Each ear of a 9 g steering servo needs a support between two leaning ABS plates, so two supports are needed for the year's one boat. The datum is the ear's screw axis at the ear's underside; "in" is towards the servo.

- The servo's case ends 2.5 mm in and hangs down past the support.
- The plates are 12.9 mm apart at the datum, widen by 7° each downwards, are 1.5 mm thick and end 3.6 mm out. Each has a slot 3.2 mm wide on the screw axis for a level tenon between 2 and 4 mm down.
- The servo must lift straight out without disturbing the plates. Its lead, 3.3 x 1.1 mm, leaves the end of the case near the bottom and comes up with it.
- A separate loose piece below receives the 2 mm screw.
- Load: 7 N of pull along the screw with the propeller blocked, 5.4 N sideways with the steering stalled.

The lead decides the shape. It sticks out of the case's end, so a plain bar would trap the servo. I cut a notch right through, 5 mm wide and 3.7 mm deep, open towards the case. The screw passes through it too, and once the screw is out the lead has a clear way up.

What remains is a U: cheeks of about 3.9 mm under the ear and a 2.1 mm bridge at the outer end. The piece is 4 mm high and 5.8 mm long, from 0.3 mm short of the case to the plates' edge.

Its sides follow the plates' lean, with 0.05 mm for cement. A tenon, 3 mm wide and 2 mm high, passes through each plate and ends flush, so the 7 N pull bears on the slots as well as on the cement.

It is printed in ABS, which cements to the plates, standing on its wider base.

The model, in CadQuery:

```python
"""Servo bearer. It lies under one ear of the servo, with the screw on the z axis."""

from math import radians, tan
import cadquery as cq

SERVO_Z = 141  # underside of the servo's ears
PLATE_T, PLATE_LEAN = 1.5, 7
PLATE_HEAD = 35
PLATE_HEAD_Y, PLATE_HEAD_Z = 6.2, 143  # inner edge of its head
BEARER_H, BEARER_PLAY, BEARER_GLUE = 4, 0.3, 0.05
LEAD_NOTCH_W, LEAD_NOTCH_DEPTH = 5, 3.7  # with its screw out, the servo's lead comes up through the bearer
TENON = 3
TENON_H = 2
TENON_LEAD = 0.4
SERVO_L = 22.8
EAR_PITCH = 27.8
BEARER_IN, BEARER_OUT = (EAR_PITCH - SERVO_L) / 2 - BEARER_PLAY, (PLATE_HEAD - EAR_PITCH) / 2  # from a servo screw to its bearer's two ends


def plate_y(z):
    """Centre line to a pylon plate's inner face at height z."""
    return PLATE_HEAD_Y + (PLATE_HEAD_Z - z) * tan(radians(PLATE_LEAN))


head, foot = (plate_y(z) - BEARER_GLUE for z in (SERVO_Z, SERVO_Z - BEARER_H))
bearer = (
    cq.Workplane("YZ")
    .workplane(offset=-BEARER_IN)
    .polyline([(-head, 0), (-foot, -BEARER_H), (foot, -BEARER_H), (head, 0)])
    .close()
    .extrude(BEARER_IN + BEARER_OUT)
)
tenons = (
    cq.Workplane("XY")
    .workplane(offset=-BEARER_H)
    .rect(TENON, 2 * (plate_y(SERVO_Z - BEARER_H + TENON_H) + PLATE_T))
    .extrude(TENON_H)
    .edges("|Z")
    .chamfer(TENON_LEAD)
)
notch = (  # notch for the screw and the lead
    cq.Workplane("XY")
    .center(-BEARER_IN, 0)
    .rect(2 * LEAD_NOTCH_DEPTH, LEAD_NOTCH_W)
    .extrude(-BEARER_H)
    .edges("|Z")
    .fillet(0.8)
)

result = bearer.union(tenons).cut(notch)
```
